Two of these drive a 190 g robot car on table tops and smooth floors, so 8,000 a year. Each carries about 1 N and passes up to 37 mN·m.

The axle is 21.5 mm above the floor. Ball supports at the car's ends clear the floor by only 0.5 mm, so under its load the tyre must sag less than that, yet it should still be soft enough to grip.

It goes on a nylon hub by hand, without glue. The hub's rim is 26.8 mm in diameter and 13 mm wide. Around its middle runs a flange 30 mm in diameter, with lugs that reach 3.6 mm to either side of the mid-plane; the rim beyond them is free for the tyre. The chassis has a notch for the wheel: its inner edge is 11.5 mm from the mid-plane, its ends 24.5 mm fore and aft of the axle.

Axle height fixes the diameter at 43 mm; at 19 mm wide the tyre stays 2 mm clear of the notch. Natural rubber grips smooth floors and stretches far, which both fitting and moulding need.

The tyre is hollow so that it gives a little: 3.2 mm of rubber at the crown, about 2 mm under the grooves. The sag is to be tested against the 0.5 mm.

Two beads with a 25.8 mm bore sit on the free parts of the rim, stretched by 1 mm, and stop against the lugs. To get there, one has to pass the 30 mm flange, a stretch of 16%.

It is pressed in two halves round a loose mandrel. The hollow is 36.4 mm across, so peeling the tyre off stretches a bead by 36.4 / 25.8, or 41%, easy for this rubber. The halves meet at the crown, where a 0.1 mm seam remains. Twenty wavy grooves, 2.5 mm wide and 1.2 deep near the middle, cross the tread, with a thin rib in the middle.

The model, in CadQuery:

```python
"""Tyre."""

from math import pi, sin
import cadquery as cq

TYRE_D = 43
TYRE_W = 19
GROOVES, GROOVE_W, GROOVE_DEPTH, GROOVE_WAVE, GROOVE_END_R = 20, 2.5, 1.3, 1.45, 18.2
TREAD_RIB_W = 0.8
TREAD_RIB_SUNK = 0.4
SEAM_W, SEAM_H = 0.3, 0.1  # the mould's parting line round the crown
LIP_R, WALL_R, SHOULDER_R, SHOULDER_Z = 14.6, 18.6, 21.2, 6.6
TYRE_WALL, BEAD_Z, BEAD_TOP_R = 3.3, 3.6, 15.8  # hollow, on two beads
HUB_D = 26.8
HUB_W = 13
BEAD_GRIP = 1  # the beads are stretched over the rim by so much, and hold five times the stall torque


def row(count, pitch):
    return [(k - (count - 1) / 2) * pitch for k in range(count)]


def arc_middle(start, end, tangent):
    """The middle of the arc that leaves start along tangent and ends at end."""
    start, tangent = cq.Vector(*start), tangent.normalized()
    chord = cq.Vector(*end) - start
    along = chord.normalized()
    middle = start + (tangent + along) * (chord.Length / (2 + 2 * tangent.dot(along)))
    return middle.x, middle.y


r, half, bead_r, bead_z = TYRE_D / 2, TYRE_W / 2, (HUB_D - BEAD_GRIP) / 2, HUB_W / 2
floor, rib = r - GROOVE_DEPTH, TREAD_RIB_W / 2

flanks = [
    [(GROOVE_WAVE * sin(2 * pi * z / TYRE_W) + side * GROOVE_W / 2, z) for z in row(11, TYRE_W / 9)]
    for side in (-1, 1)
]
groove = (
    cq.Workplane("YZ", origin=(GROOVE_END_R - 1, 0, 0))
    .spline(flanks[0])
    .lineTo(*flanks[1][-1])
    .spline(flanks[1][::-1])
    .close()
    .extrude(r - GROOVE_END_R + 2)
)
# The groove's floor runs out on the side walls; a thin rib crosses it in the middle
floor_x, floor_z = arc_middle((floor, rib), (GROOVE_END_R, half), cq.Vector(0, 1, 0))
core = (
    cq.Workplane("XZ")
    .moveTo(0, -TYRE_W)
    .lineTo(GROOVE_END_R, -TYRE_W)
    .lineTo(GROOVE_END_R, -half)
    .threePointArc((floor_x, -floor_z), (floor, -rib))
    .lineTo(r - TREAD_RIB_SUNK, -rib)
    .lineTo(r - TREAD_RIB_SUNK, rib)
    .lineTo(floor, rib)
    .threePointArc((floor_x, floor_z), (GROOVE_END_R, half))
    .lineTo(GROOVE_END_R, TYRE_W)
    .lineTo(0, TYRE_W)
    .close()
    .revolve(360, (0, 0, 0), (0, 1, 0))
)
groove = groove.cut(core)

crown = cq.Edge.makeThreePointArc(
    cq.Vector(SHOULDER_R, -SHOULDER_Z, 0), cq.Vector(r - SEAM_H, 0, 0), cq.Vector(SHOULDER_R, SHOULDER_Z, 0)
)
shoulder_x, shoulder_z = arc_middle((SHOULDER_R, SHOULDER_Z), (WALL_R, half - 0.2), crown.tangentAt(1))
bead = [
    (LIP_R, half - 0.2),
    (HUB_D / 2, bead_z),
    (bead_r, bead_z - 0.8),
    (bead_r, BEAD_Z),
    (BEAD_TOP_R - 0.5, BEAD_Z),
    (BEAD_TOP_R, BEAD_Z + 1.5),
]
tyre = (
    cq.Workplane("XZ")
    .moveTo(SHOULDER_R, -SHOULDER_Z)
    .threePointArc((r - SEAM_H, 0), (SHOULDER_R, SHOULDER_Z))
    .threePointArc((shoulder_x, shoulder_z), (WALL_R, half - 0.2))
    .threePointArc(((WALL_R + LIP_R) / 2, half), bead[0])
    .polyline(bead[1:], includeCurrent=True)
    .threePointArc((BEAD_TOP_R + 1, BEAD_Z + 2.4), (BEAD_TOP_R + 2, BEAD_Z + 1.5))
    .threePointArc((r - TYRE_WALL, 0), (BEAD_TOP_R + 2, -BEAD_Z - 1.5))
    .threePointArc((BEAD_TOP_R + 1, -BEAD_Z - 2.4), (BEAD_TOP_R, -BEAD_Z - 1.5))
    .polyline([(x, -z) for x, z in bead[-2::-1]], includeCurrent=True)
    .threePointArc(((WALL_R + LIP_R) / 2, -half), (WALL_R, -(half - 0.2)))
    .threePointArc((shoulder_x, -shoulder_z), (SHOULDER_R, -SHOULDER_Z))
    .close()
    .revolve(360, (0, 0, 0), (0, 1, 0))
)
seam = (
    cq.Workplane("XZ", origin=(0, 0, 0))
    .moveTo(r - GROOVE_DEPTH / 2, 0)
    .rect(GROOVE_DEPTH, SEAM_W)
    .revolve(360, (0, 0, 0), (0, 1, 0))
)
tyre = tyre.union(seam)
grooves = cq.Workplane("XY").polarArray(0, 0, 360, GROOVES).eachpoint(lambda loc: groove.val().moved(loc))

result = tyre.cut(grooves)
```
